On a balancing machine a photocell reads a mark on the spinning rotor, and this clamp joins the upright post of its stand to the level arm that holds it. Post and arm are steel rods of 11.94 mm diameter and 165 mm length, crossing at right angles side by side; each must slide about 140 mm and swivel, independently of the other, and be set by hand without tools. At full reach the arm weighs 0.15 kg with its centre 70 mm from the clamp and carries 0.07 kg at 180 mm, together 0.2 N m, while in front of the post a roller carriage rises to within 15 mm of the post's axis; one clamp per machine makes 120 a year.

Two independent settings need two bores and two screws in one small block. It is milled from S235 square bar, because steel keeps its M5 threads through frequent setting, and 120 a year justify no casting tool.

The bores are reamed to 12 mm, so the rods slide with 0.06 mm of play. Their axes are 18 mm apart, which leaves 6 mm of steel between them. The block is 24 mm high: before the screw is tight, play on the post lets the photocell sag by 0.06 / 24 × 180 = 0.45 mm at most.

Each rod has its own M5 thumb screw, so loosening one leaves the other setting alone. The block extends 10 mm beyond each bore on the screw's side, which gives two diameters of thread.

In front of the post only 4 mm of wall remain. The face is then 10 mm from the post's axis and clears the carriage by 5 mm. That holds while the face is square to the carriage. If the clamp is swivelled so that the post's screw comes forward, the screw's head, 20 mm across and ending 24 mm from the axis, enters the carriage's path after about 12°; the clamp must be turned back square before the carriage is moved past it. Swivelled the other way, its corner still clears by 1.7 mm.

CAD program (OpenSCAD, mm):

```openscad
// Photocell clamp. Post and arm slide and swivel in it, each until its thumb screw is tight

$fn = 96;

eps = 0.01;

STAND_D = 12;
// the clamp in which they cross
CROSS_X = [-16, 10];
CROSS_Y = [-10, 34];
CROSS_H = 24;
CROSS_OFF = 18;
CORNER_R = 2;
SCREW_D = 5;

function mid(ends) = (ends[0] + ends[1]) / 2;
function span(ends) = ends[1] - ends[0];

module rounded(x, y, radius) {
    offset(r = radius)
        offset(delta = -radius)
            translate([x[0], y[0]])
                square([span(x), span(y)]);
}

difference() {
    translate([0, 0, -CROSS_H / 2])
        linear_extrude(CROSS_H)
            rounded(CROSS_X, CROSS_Y, CORNER_R);

    // post
    cylinder(d = STAND_D, h = CROSS_H + 2 * eps, center = true);

    // arm
    translate([CROSS_X[0] - eps, CROSS_OFF, 0])
        rotate([0, 90, 0])
            cylinder(d = STAND_D, h = span(CROSS_X) + 2 * eps);

    // thumb screws
    rotate([0, -90, 0])
        cylinder(d = SCREW_D, h = -CROSS_X[0] + eps);
    translate([mid(CROSS_X), CROSS_OFF, 0])
        rotate([-90, 0, 0])
            cylinder(d = SCREW_D, h = CROSS_Y[1] - CROSS_OFF + eps);
}
```
